A brushless alternator's rotating rectifier has two poles. Each needs a conductor that carries three diodes and cools them. Sizes are in mm from the shaft's axis and the rear face of an insulating disc; angles start at the plane that divides the poles.

- The disc has two holes of 6.2 for this part's M6 screws, at 60 and 120 degrees on a 170 circle. Its sleeve is 110 across.
- Winding leads pass through the disc at 30, 90 and 150 degrees, in holes of 8 on a 226 circle.
- The diodes have M8 studs 9 long, hexagons of 17, and the stud as terminal. Together they pass 94 A at about 1.1 V.
- The field lead ends in an M6 lug. Its contact must not be clamped through laminate.
- Two varistors, 85 to either side of the axis, bridge the poles with M4 tabs 36 apart. The poles stay at least 5.5 apart.
- A fixed winding begins 46 behind the disc. The housing has side openings up to 31 behind it.
- 1,500 rpm, air up to 40 °C; 120 pieces a year.

The diodes give off about 94 x 1.1 = 103 W, and their studs are live. One piece of aluminium can therefore be both heat sink and conductor.

It is a half ring, 208 outside and 126 inside, which stays clear of the leads and the sleeve. It ends 8 short of the dividing plane, so the two poles are 16 apart. The plate is 10 thick, and a 9 mm stud gets its full thread without touching the laminate.

The diodes sit at 30, 90 and 150 degrees, beside their leads. Between them stand two banks of six fins, 3 thick and 20 high. The 6 mm slots run outward, so rotation throws air through them toward the housing's openings. A lane down each bank leaves room for the mounting screw.

At the lane's outer end a solid post is tapped M6. The field lug is clamped there, metal on metal. M4 threads 18 from the dividing plane take the varistors.

The outline is cut from plate, the fins are milled, and the part stays bare for its contacts.

CAD program (FreeCAD, mm):

```python
"""Diode plate. Heat sink of three diodes. Two banks of fins throw air toward the housing's side openings; each has a post for a field lead.
X is the shaft's axis. The disc's rear face is at x = -5, and the fins point to -x."""

import math
import FreeCAD as App
import Part
from FreeCAD import Vector

RECTIFIER_BACK = -15
RECTIFIER_DISC = (-5, 10)
DIODE_CIRCLE = 170
VARISTOR_PITCH = 36
DIODE_PLATE, DIODE_PLATE_GAP, FIN_TURNS, FIN_H, FIN_T, FIN_GAP, FINS, FIN_LANE, FIELD_POST_R, FIELD_POST_THREAD = (208, 126), 16, (60, 120), 20, 3, 6, 3, 12, 97.5, (6, 16)
X = Vector(1, 0, 0)
SIDES = (-1, 1)


def polar(r, degrees):
    return r * math.cos(math.radians(degrees)), r * math.sin(math.radians(degrees))


def circle_of(d, count, start=0):
    return [polar(d / 2, start + 360 * i / count) for i in range(count)]


def corners_of(w, h, at=(0, 0)):
    return [(at[0] + i * w / 2, at[1] + k * h / 2) for i in SIDES for k in SIDES]


def drill(a, b, d, centres):
    return [Part.makeCylinder(d / 2, b - a, Vector(a, y, z), X) for y, z in centres]


def blind(d, depth, *mouths):
    """Tapped holes into the part along X; the drill goes three pitches deeper."""
    pitch = PITCH[d]
    r, end = (d - pitch) / 2, depth + 3 * pitch
    profile = [(0, 0), (0, d / 2), (depth, d / 2), (depth, r), (end, r), (end + 0.6 * r, 0), (0, 0)]
    face = Part.Face(Part.makePolygon([Vector(x, 0, z) for x, z in profile]))
    hole = face.revolve(Vector(0, 0, 0), X, 360)
    return [hole.translated(mouth) for mouth in mouths]


PITCH = {6: 1, 8: 1.25, 10: 1.5, 12: 1.75, 16: 2, 20: 2.5}
PLATE_HOLES, VARISTOR_HOLES = [polar(DIODE_CIRCLE / 2, half + a) for half in (0, 180) for a in FIN_TURNS], corners_of(DIODE_CIRCLE, VARISTOR_PITCH)
FIELD_POSTS, FIN_BANK_W = [polar(FIELD_POST_R, half + a) for half in (0, 180) for a in FIN_TURNS], FIN_LANE + 2 * (FINS * (FIN_T + FIN_GAP) - FIN_GAP)
FIN_SLOTS = [s * ((FIN_LANE - FIN_GAP) / 2 + i * (FIN_T + FIN_GAP)) for s in SIDES for i in range(1, FINS)]


def diode_plate_blank(a, b):
    outer, inner = [d / 2 for d in DIODE_PLATE]
    z = DIODE_PLATE_GAP / 2
    y_out, y_in = math.sqrt(outer**2 - z**2), math.sqrt(inner**2 - z**2)
    p1, p2 = Vector(a, y_out, z), Vector(a, -y_out, z)
    p3, p4 = Vector(a, -y_in, z), Vector(a, y_in, z)
    wire = Part.Wire([
        Part.Arc(p1, Vector(a, 0, outer), p2).toShape(),
        Part.LineSegment(p2, p3).toShape(),
        Part.Arc(p3, Vector(a, 0, inner), p4).toShape(),
        Part.LineSegment(p4, p1).toShape(),
    ])
    return Part.Face(wire).extrude(X * (b - a))


def fin_lane(a, b):
    y, w = DIODE_CIRCLE / 2, FIN_LANE / 2
    p1, p2 = Vector(a, -y, -w), Vector(a, y, -w)
    p3, p4 = Vector(a, y, w), Vector(a, -y, w)
    wire = Part.Wire([
        Part.LineSegment(p1, p2).toShape(),
        Part.Arc(p2, Vector(a, y + w, 0), p3).toShape(),
        Part.LineSegment(p3, p4).toShape(),
        Part.LineSegment(p4, p1).toShape(),
    ])
    return Part.Face(wire).extrude(X * (b - a))


a, b, r = RECTIFIER_BACK, RECTIFIER_DISC[0], DIODE_PLATE[0] / 2 + 5

bank = Part.makeBox(FIN_H, r, FIN_BANK_W, Vector(a - FIN_H, 0, -FIN_BANK_W / 2))
bank = bank.cut([Part.makeBox(FIN_H, r, FIN_GAP, Vector(a - FIN_H, 0, v - FIN_GAP / 2)) for v in FIN_SLOTS])
bank = bank.cut(fin_lane(a - FIN_H, a))

part = Part.makeCylinder(1.5 * r, b - a, Vector(a, 0, 0), X)
for turn in FIN_TURNS:
    part = part.fuse(bank.rotated(Vector(0, 0, 0), X, turn))
part = part.common(diode_plate_blank(a - FIN_H, b))

holes = drill(a, b, 8, circle_of(DIODE_CIRCLE, 6, 30)[:3])
holes += drill(a, b, 6.6, PLATE_HOLES[:2])
holes += drill(a, b, 4, VARISTOR_HOLES[1::2])
holes += blind(*FIELD_POST_THREAD, *[Vector(a - FIN_H, y, z) for y, z in FIELD_POSTS[:2]])

result = part.cut(holes).removeSplitter()
Part.show(result)
```
